Silt and weed get into the steering gear of a boat drive from below. We want a floor under the gear that meets the hood above it. Datum: the column's axis on the top face of the housing block, which is 50 mm wide.

A sleeve head, 46 mm across, turns on the axis. The gear above it is 72 mm across with its underside at Z 24. Behind the axis, from 25 to 42 mm, a fixed lug 20 mm wide rises through everything; the block has shoulders at Z 21 on both sides of it, with M3 threads 37 mm behind the axis at ±19 mm. The hood's rim follows a 40 mm radius round the axis. Its own side walls, 49 mm apart over the outside, begin 30.5 mm ahead of the axis. Nothing may rub, and water must drain. 40 a year.

At 40 a year no mould pays for a thin floor with walls and a cut-out, so it is printed in PA12, which is tough and stands water. It carries no load beyond its own screws.

The floor is 2 mm thick and rests on the shoulders at Z 21, so it stays 1 mm under the gear. It follows the hood's 40 mm radius and ends 30 mm ahead of the axis, 0.5 mm short of the hood's walls. Two 2 mm side walls, 21 mm high, reach down to the block and close the space below.

A 47 mm hole round the sleeve head and a 21 mm slot for the lug leave 0.5 mm all round, and that gap is also the drain. The slot runs out at the back, so only a strip 6.5 mm long joins the two halves in front. The round hole also thins the side walls to 1 mm at their middle. Both spots need care in handling. Two 3.4 mm holes take the M3 screws.

CAD program (FreeCAD, mm):

```python
"""Gear pan. The floor under the gear, on two walls that carry on the hood's; water drains round the sleeve's head.
X runs forward and Z up; the brief's datum, the column's axis on the block's top face, lies at X -100, Z 42."""

import FreeCAD as App
import Part
from FreeCAD import Vector

COLUMN_OFFSET = 100
CHEEK_TOP = 62
BLOCK_TOP = 42
LUG_NEAR = 25
LUG_FAR = 42
LUG_W = 20
BUSH_FLANGE_T = 2
SLEEVE_HEAD_H = 22
COLLAR_D = 46
GEAR_W = 10
GEAR_HUB_H = 13
GUARD_AFT = -69.5
GUARD_FRONT = -25
GUARD_W = 49
GUARD_WALL = 2
GUARD_R = 40
GUARD_PLAY = 0.5
GUARD_BOLTS = [(-137, y) for y in (-19, 19)]
CLEAR = {3: 3.4, 4: 4.5, 5: 5.5, 6: 6.6, 8: 9}
SLEEVE_SEAT = BLOCK_TOP + BUSH_FLANGE_T
GEAR_Z = SLEEVE_SEAT + SLEEVE_HEAD_H
GEAR_TOP = GEAR_Z + GEAR_W
COLLAR_Z = GEAR_TOP + GEAR_HUB_H
GUARD_SEAT = CHEEK_TOP + 1


def guard_plate(z, front):
    """Round the gear, and as wide as the block from the stop lug to this X."""
    back = -COLUMN_OFFSET - LUG_FAR
    plate = Part.makeBox(front - back, GUARD_W, GUARD_WALL, Vector(back, -GUARD_W / 2, z))
    corners = [e for e in plate.Edges
               if abs(e.CenterOfMass.x - back) < 1e-3 and abs(e.Length - GUARD_WALL) < 1e-3]
    plate = plate.makeFillet(5, corners)
    disc = Part.makeCylinder(GUARD_R, GUARD_WALL, Vector(-COLUMN_OFFSET, 0, z))
    return plate.fuse(disc).removeSplitter()


def guard_openings():
    """Hood and pan fit closely round the sleeve's head, the gear's hub and the stop lug."""
    axis = Vector(-COLUMN_OFFSET, 0, BLOCK_TOP)
    bore = Part.makeCylinder(COLLAR_D / 2 + GUARD_PLAY, COLLAR_Z - BLOCK_TOP, axis)
    bore.rotate(axis, Vector(0, 0, 1), 180)  # the seam falls in the lug's slot
    slot_w = LUG_W + 2 * GUARD_PLAY
    slot = Part.makeBox(LUG_FAR, slot_w, GEAR_TOP + GUARD_PLAY - BLOCK_TOP,
                        Vector(-COLUMN_OFFSET - LUG_FAR, -slot_w / 2, BLOCK_TOP))
    return bore.fuse(slot)


walls = [Part.makeBox(LUG_NEAR + GUARD_R, GUARD_WALL, GUARD_SEAT - BLOCK_TOP,
                      Vector(GUARD_PLAY - COLUMN_OFFSET - LUG_NEAR, y, BLOCK_TOP))
         for y in (GUARD_W / 2 - GUARD_WALL, -GUARD_W / 2)]
pan = guard_plate(GUARD_SEAT, GUARD_FRONT).multiFuse(walls).removeSplitter()
pan = pan.cut(Part.makeBox(100, 100, 100, Vector(GUARD_AFT - GUARD_PLAY, -50, 0)))
pan = pan.cut(guard_openings())
for x, y in GUARD_BOLTS:
    pan = pan.cut(Part.makeCylinder(CLEAR[3] / 2, GUARD_WALL + 2, Vector(x, y, GUARD_SEAT - 1)))

result = pan.removeSplitter()
Part.show(result)
```
